- Job: top plate of a drone's centre frame. It ties six arm blocks together. 100 a year.
- Datum: the frame's centre. Arms lie every 60°, gaps midway between them.
- Each block's top is 60 × 52 mm, from 70 to 130 mm out, open in the middle over 44 × 41 mm. M3 threads lie 74 and 126 mm out, 23 mm to either side. An M3 stud enters it on the arm's line, 126 mm out.
- M3 spacers stand in the gaps, 68 mm out.
- Shear webs between the blocks have upright tabs, 24 × 2 mm, across each gap 115 mm out.
- Supply leads rise in three gaps, 94 to 98 mm out and up to 14 mm aside. Leads from the bay below rise in a fourth gap, 106 mm out and up to 15.5 mm aside.
- Main terminals within 45 mm of the centre must be reached with a screwdriver from above.
- Load: each block pushes inward with 860 N at full thrust.
- Room: a circle of 320 mm.

The plate works in its own plane, so a flat sheet does: 2 mm 6061-T6, laser-cut with every opening in one pass and anodised black. Four screws share each block's 860 N, 215 N apiece, which is 36 MPa on the edge of each hole.

The outline has twelve sides and runs 131 mm out at the arms. A 116 mm hole in the middle gives access to the terminals. Six balanced inward pushes put about 860 N of compression across each gap. After the lead slot, tab slot and screw hole, 46 mm of width remains there, so the mean stress is about 9 MPa.

Over each block's open middle I cut a 40 × 38 mm window, which saves 8 g a time. Tab slots are 0.2 mm wider than the tabs. Lead slots of 18 × 36 mm stand in all six gaps although four would do. The pattern then repeats every 60°, and the plate fits in any position and either way up.

The model, in CadQuery:

```python
"""Upper plate."""

import math
import cadquery as cq

SIDES = (1, -1)


def sin(degrees):
    return math.sin(math.radians(degrees))


def cos(degrees):
    return math.cos(math.radians(degrees))


def polar(r, angle, across=0.0):
    """The point r out along a direction, and across to the left of it."""
    return (r * cos(angle) - across * sin(angle), r * sin(angle) + across * cos(angle))


M3_CLEAR = 3.4
PLATE, PANEL = 2, 2
ARM_ANGLES = (300, 0, 60, 120, 180, 240)  # rotors 1 to 6
GAP_ANGLES = (30, 90, 150, 210, 270, 330)
BLOCK_R = 70
BLOCK_L = 60
BLOCK_W = 52
WINDOW_X = 30
WINDOW_L = 44
WINDOW_W = 41
WINDOW_CORNER = 5.5
BLOCK_SCREW_X = (4, 56)
BLOCK_SCREW_Y = 23
WEB_R = 115
TAB_L = 24
STANDOFF_R = 68
ACCESS_D = 116
CONVERTER_R = 98
LEAD_SLOT = (16, 36)
LID_SCREWS = [polar(BLOCK_R + BLOCK_SCREW_X[1], a) for a in ARM_ANGLES]


def block_holes():
    return [polar(BLOCK_R + x, a, side * BLOCK_SCREW_Y) for a in ARM_ANGLES for x in BLOCK_SCREW_X for side in SIDES]


def gap_points(r, angles=GAP_ANGLES):
    return [polar(r, a) for a in angles]


def rounded_openings(r, start, count, length, width, corner):
    """Cutters for rounded rectangular openings, evenly spaced around the plate."""
    opening = (
        cq.Workplane("XY")
        .box(length, width, PLATE, centered=(True, True, False))
        .edges("|Z")
        .fillet(corner)
        .val()
    )
    return cq.Workplane("XY").polarArray(r, start, 360, count).eachpoint(lambda loc: opening.moved(loc))


def plate_holes():
    """Screw holes of the upper plate."""
    return block_holes() + gap_points(STANDOFF_R) + LID_SCREWS


def make_upper_plate():
    outline = [
        polar(BLOCK_R + BLOCK_L + 1, a, side * (BLOCK_W / 2 + 2))
        for a in sorted(ARM_ANGLES)
        for side in (-1, 1)
    ]
    plate = (
        cq.Workplane("XY")
        .polyline(outline)
        .close()
        .extrude(PLATE)
        .edges("|Z")
        .fillet(6)
        .faces(">Z")
        .workplane(origin=(0, 0, 0))
        .hole(ACCESS_D)
        .pushPoints(plate_holes())
        .hole(M3_CLEAR)
        # Slots for the webs' tabs
        .polarArray(WEB_R, GAP_ANGLES[0], 360, len(GAP_ANGLES))
        .slot2D(TAB_L + 0.2 + PANEL + 0.2, PANEL + 0.2, 90)
        .cutThruAll()
    )
    # A window at each block
    windows = rounded_openings(
        BLOCK_R + WINDOW_X, 0, len(ARM_ANGLES), WINDOW_L - 4, WINDOW_W - 3, WINDOW_CORNER
    )
    lead_slots = rounded_openings(
        CONVERTER_R + 2, GAP_ANGLES[0], len(GAP_ANGLES), LEAD_SLOT[0] + 2, LEAD_SLOT[1], 4
    )
    return plate.cut(windows).cut(lead_slots)


result = make_upper_plate()
```
